Please design the plate that closes the front of a robot joint and carries the moving link. Take the top of the ring gear as z = 0, link side positive.

Link: seat at z = 3.5, pilots 54 mm and 30 mm, the latter 1.5 high. On 49 mm it has four 2.5 mm dowels from 45° and, 15° each side of them, eight M2.5 screws. All pass on into the gear.

Gear: 54 mm across, recess 45.1 mm wide and 1.4 deep, to be sealed with 0.8 mm cord; four M2 threads on 49 mm from 0°, for holding the plate before the link is fitted.

A steel tube, 14.98 mm, enters from below to z = 4.1; its 17.6 mm collar seats at z = 0.9. A turning cam, 28.6 mm across, ends at z = −0.4. The thin mouth of an elastic gear, inside diameter 40 mm, ends at −1.5 and may rise 0.3.

A 10 mm cable bundle passes through. Torque 30 N m; light weight counts. 1,500 a year.

The plate is squeezed between link and gear and has to be light, so it is turned from 7075-T6. At 30 N m the four dowels, if they took everything, would see 30,000/24.5/4 = 306 N each. That is 35 MPa on 3.5 mm of plate.

The dowel holes are 2.51 mm and go right through, so they can be reamed in one pass with the gear. The link's own screws clamp the plate through 2.6 mm holes. The four M2 screws only hold it until then, and their 90° countersinks keep the heads out of the link's way.

Underneath, a 45.07 mm spigot centres the plate. Below it the diameter drops to 43 mm, which leaves the corner of the gear's recess for the cord.

The middle is hollowed to 41.6 mm wide, up to z = 0.9, giving room for cam and collar. The nose ends at −1.1, 0.4 mm from the elastic gear's mouth. The tube's socket is 15 mm wide and 3.3 deep, with the 12 mm cable bore beyond.

The part in CadQuery (millimetres):

```python
"""Output plate."""

import math
import cadquery as cq

OUTPUT_D = 54
PILOT_D = 30
BORE_D = 12
PILOT_H = 1.5
PLATE_T = 3.5
EDGE = 0.2
LEAD = 0.3
SLIP = 0.03
CLEAR = {2: 2.2, 2.5: 2.6}
CORD_GROOVE_W = 1.05
CORD_GROOVE_DEPTH = 0.6


def ring_of(pcd, count, start=0):
    """Centres of evenly spaced holes."""
    return [polar(pcd / 2, start + 360 * k / count) for k in range(count)]


def polar(r, angle, across=0):
    """The point r out along angle, and across to the left of that line."""
    c, s = math.cos(math.radians(angle)), math.sin(math.radians(angle))
    return r * c - across * s, r * s + across * c


OUTPUT_PCD = 49
OUTPUT_THREAD = 2.5
DOWEL_D = 2.51
DOWEL_ANGLE = 45
BOLT_OFFSET = 15
DOWEL_HOLES = ring_of(OUTPUT_PCD, 4, DOWEL_ANGLE)
OUTPUT_HOLES = ring_of(OUTPUT_PCD, 4, DOWEL_ANGLE - BOLT_OFFSET) + ring_of(OUTPUT_PCD, 4, DOWEL_ANGLE + BOLT_OFFSET)
PLATE_SCREWS = ring_of(OUTPUT_PCD, 4)
PLATE_SINK_D = 4.5
SPIGOT_D, SPIGOT_L, PLATE_RECESS_D, PLATE_RECESS = 45.1, 0.8, 41.6, 0.9  # the recess makes room for the cam and the tube's collar
PLATE_NOSE_D = SPIGOT_D - 2 * CORD_GROOVE_W
PLATE_NOSE_L = SPIGOT_L + CORD_GROOVE_DEPTH / 2
TUBE_SEAT_D = 15
TUBE_NOSE = 3.2

PLATE_OUT = [(PILOT_D, PLATE_T + PILOT_H, EDGE), (PILOT_D, PLATE_T), (OUTPUT_D, PLATE_T, 0.1), (OUTPUT_D, 0, EDGE),
             (SPIGOT_D - SLIP, 0), (SPIGOT_D - SLIP, -SPIGOT_L, 0.1), (PLATE_NOSE_D, -SPIGOT_L), (PLATE_NOSE_D, -PLATE_NOSE_L, 0.1)]
PLATE_IN = [(BORE_D, PLATE_T + PILOT_H, LEAD), (BORE_D, PLATE_RECESS + TUBE_NOSE + 0.1), (TUBE_SEAT_D, PLATE_RECESS + TUBE_NOSE + 0.1),
            (TUBE_SEAT_D, PLATE_RECESS, LEAD), (PLATE_RECESS_D, PLATE_RECESS), (PLATE_RECESS_D, -PLATE_NOSE_L, LEAD)]


def half_section(outside, inside):
    """The section of a turned piece on one side of its axis, with its chamfers."""
    corners = [*outside, *reversed(inside)]
    points = [cq.Vector(d / 2, z) for d, z, *_ in corners]
    outline = []
    for i, (_, _, *size) in enumerate(corners):
        corner = points[i]
        if size:
            for neighbour in (points[i - 1], points[(i + 1) % len(points)]):
                outline.append(corner + (neighbour - corner).normalized() * size[0])
        else:
            outline.append(corner)
    return cq.Workplane("XZ").polyline([(p.x, p.y) for p in outline]).close()


plate = (
    half_section(PLATE_OUT, PLATE_IN)
    .revolve(360, (0, 0, 0), (0, 1, 0))
    .copyWorkplane(cq.Workplane("XY", origin=(0, 0, PLATE_T)))
    .pushPoints(OUTPUT_HOLES)
    .cskHole(CLEAR[OUTPUT_THREAD], CLEAR[OUTPUT_THREAD] + 2 * EDGE, 90)  # the link's screws clamp the plate onto the ring gear
    .pushPoints(DOWEL_HOLES)
    .cskHole(DOWEL_D, DOWEL_D + 2 * EDGE, 90)
    .pushPoints(PLATE_SCREWS)
    .cskHole(CLEAR[2], PLATE_SINK_D, 90)
)

result = plate
```
